Sixteen M3 screws on a 54 mm circle hold a robot's elbow reducer to the floor of its hollow arm, and this part lies under their heads so that they keep their tension. About the joint's axis, the floor is 7 mm of soft 6063 aluminium with a 44 mm bore, and the part has to go in through a 66 mm hole in the opposite wall. Each screw is tightened to 2 N m, the joint reverses all day with peaks of 34 N m, and the yearly need is 1,000.

At 2 N m an M3 pulls with about 2 / (0.2 × 0.003) = 3.3 kN. Its 5.5 mm head round a 3.4 mm hole has 14.7 mm² to bear on, so it would press on the floor with 227 MPa. That is around the yield of 6063, and the heads would slowly sink in and slacken.

One steel ring under all sixteen cures it. It runs from 44 mm, flush with the floor's bore, to 64 mm, which passes the 66 mm hole. That gives each screw about 97 mm² of floor, or 34 MPa on average. At 3 mm it is stiff enough to spread the load, and one ring is quicker to place inside a tube than sixteen washers.

S355 bears the heads' own pressure. The ring is laser-cut with its holes and zinc plated.

CAD program (build123d, mm):

```python
"""Elbow clamp ring."""

import math
from typing import NamedTuple
from build123d import *

PITCH = {3: 0.5, 4: 0.7, 5: 0.8, 6: 1, 8: 1.25, 10: 1.5, 12: 1, 28: 1.5, 32: 1.5}
CLEAR = {3: 3.4, 4: 4.5, 5: 5.5, 8: 9, 10: 10.5}
UP = (0, 0, 1)
CLAMP_T, CLAMP_RIM = 3, 5  # steel rings under the heads of the joints' screws
FLANGE_T = 9
FLANGE_BOSS = (56, 4)


class Servo(NamedTuple):
    """An AC servo motor with a standard square flange."""
    size: float
    length: float
    flange_t: float
    pilot: float
    pcd: float
    angles: tuple
    shaft: float
    shaft_l: float
    key: float
    key_l: float
    tap: int
    tap_l: float


class Reducer(NamedTuple):
    """A hat-type strain wave unit with its crossed roller bearing, and what is fitted to it."""
    outer: float
    outer_pcd: float
    outer_t: float
    spline: float
    spline_pcd: float
    spline_t: float
    length: float
    cup: float
    hat: float
    washer: float
    washer_pcd: float
    seal: float
    servo: Servo
    servo_z: float


SMALL_SERVO = Servo(40, 68, 5, 30, 46, (135, 315), 8, 25, 3, 16, 3, 8)
SIZE_17 = Reducer(80, 74, 19, 60, 54, 6.5, 26.5, 44, 50, 22, 16, 56, SMALL_SERVO, -FLANGE_T - FLANGE_BOSS[1])


class Holes(NamedTuple):
    """A pattern of like holes: their mouths, the way the drill goes, and a counterbore (d, depth) or countersink."""
    name: str
    spots: list
    way: tuple
    d: float
    depth: float
    kind: str = "drill"
    blind: bool = False
    head: tuple = ()
    sink: float = 0
    fine: float = 0

    @property
    def pitch(self):
        return self.fine or PITCH[self.d]


def sin(a):
    return math.sin(math.radians(a))


def cos(a):
    return math.cos(math.radians(a))


def circle_of(pcd, angles, z, centre=(0, 0), start=0):
    """Points on a bolt circle: at the angles given, or so many evenly."""
    if isinstance(angles, int):
        angles = [start + 360 * k / angles for k in range(angles)]
    return [(centre[0] + pcd / 2 * cos(a), centre[1] + pcd / 2 * sin(a), z) for a in angles]


def outline(points, radii=0, plane=Plane.XY):
    """A polygon with rounded corners, as a face."""
    radii = radii if isinstance(radii, (list, tuple)) else [radii] * len(points)
    edges, ends = [], []
    for k, r in enumerate(radii):
        a, p, b = Vector(*points[k - 1]), Vector(*points[k]), Vector(*points[(k + 1) % len(points)])
        u, v = (a - p).normalized(), (b - p).normalized()
        half = math.acos(max(min(u.dot(v), 1), -1)) / 2
        reach = r / math.tan(half)
        ends.append((p + u * reach, p + (u + v).normalized() * (r / math.sin(half) - r) if r else None, p + v * reach))
    for k, (a, mid, b) in enumerate(ends):
        edges += [Edge.make_three_point_arc(a, mid, b)] if mid is not None else []
        edges.append(Edge.make_line(b, ends[(k + 1) % len(ends)][0]))
    return plane * Face(Wire(edges))


def drill(*patterns):
    for h in patterns:
        r = h.d / 2
        mouth = [(h.head[0] / 2, 0), (h.head[0] / 2, h.head[1]), (r, h.head[1])] if h.head else [(h.sink / 2, 0), (r, h.sink / 2 - r)] if h.sink else [(r, 0)]
        core = (h.d - h.pitch) / 2 if h.kind == "tap" else r - 0.1
        beyond = 3 * h.pitch if h.kind == "tap" else 1.5
        end = [(core, h.depth), (core, h.depth + beyond), (0, h.depth + beyond)] if h.blind and h.kind != "drill" else [(0, h.depth)]
        tool = Solid.revolve(outline([(0, -0.5), (mouth[0][0], -0.5), *mouth, (r, h.depth), *end], 0, Plane.XZ), 360, Axis.Z)
        add([Plane(p, z_dir=h.way) * tool for p in h.spots], mode=Mode.SUBTRACT)


def clamp_d(u):
    return u.spline_pcd + 2 * CLAMP_RIM


def clamp_holes(u):
    return Holes("screws", circle_of(u.spline_pcd, 16, 0), UP, CLEAR[3], CLAMP_T)


def clamp_plan(u):
    with BuildSketch() as plan:
        Circle(clamp_d(u) / 2)
        Circle(clamp_d(u) / 2 - 2 * CLAMP_RIM, mode=Mode.SUBTRACT)
    return plan.sketch


u = SIZE_17

with BuildPart() as ring:
    extrude(clamp_plan(u), amount=CLAMP_T)
    drill(clamp_holes(u))

result = ring.part
```
